In a pipe clamp, each of the two lower support wheels hangs in a fork of two plates on two 25 mm pins. Spacers on the pins hold the plates apart and locate the fork sideways between its carriers.

What the spacer has to do:
1. Keep a distance of 60 mm. The same distance occurs between the fork plates and from the outer fork plate to its carrier.
2. Slide over the pin by hand.
3. Withstand the M20 nuts on the pin's ends, which clamp the whole stack with about 50 kN.
4. On the rear pin, take the tip of an M16 setting screw that presses on its side with 12 kN.

On the front pin a tyre runs 39 mm from the pin's centre. The rear pin passes through a slot in each carrier, 26 mm wide and longer than the spacer's end, in which it swings to set the wheel's height. Eight a machine, 240 a year.

Both gaps are 60 mm, so one length serves all eight places. The spacer is a plain tube, 40 mm outside and 25.2 mm inside, turned from S355 tube stock. The 0.2 mm of play lets it slide over the pin.

The wall of 7.4 mm has two jobs. Its end face, 656 mm² inside the chamfers, takes the 50 kN of the nuts at 76 MPa where it bears all round. On the rear pin the outer spacer straddles the carrier's slot, and only 262 mm² of its end bears, at 191 MPa; S355 yields at 355 MPa, so this holds too. The wall also gives the setting screw solid metal to press on, backed by the pin inside, so the 12 kN doesn't have to be carried by the tube alone.

At a radius of 20 mm it stays 19 mm clear of the tyre. The ends are square, because they set the fork's position, and have 0.5 mm chamfers.

The model, in CadQuery:

```python
"""Fork spacer."""

import cadquery as cq

STAY_D = 25
FORK_GAP = 60
FORK_SPACER_D = 40

outer = FORK_SPACER_D
inner = STAY_D + 0.2
length = FORK_GAP
edge = 0.5

result = (
    cq.Workplane("XY")
    .circle(outer / 2)
    .circle(inner / 2)
    .extrude(length)
    .faces("<Z or >Z")
    .edges()
    .chamfer(edge)
)
```
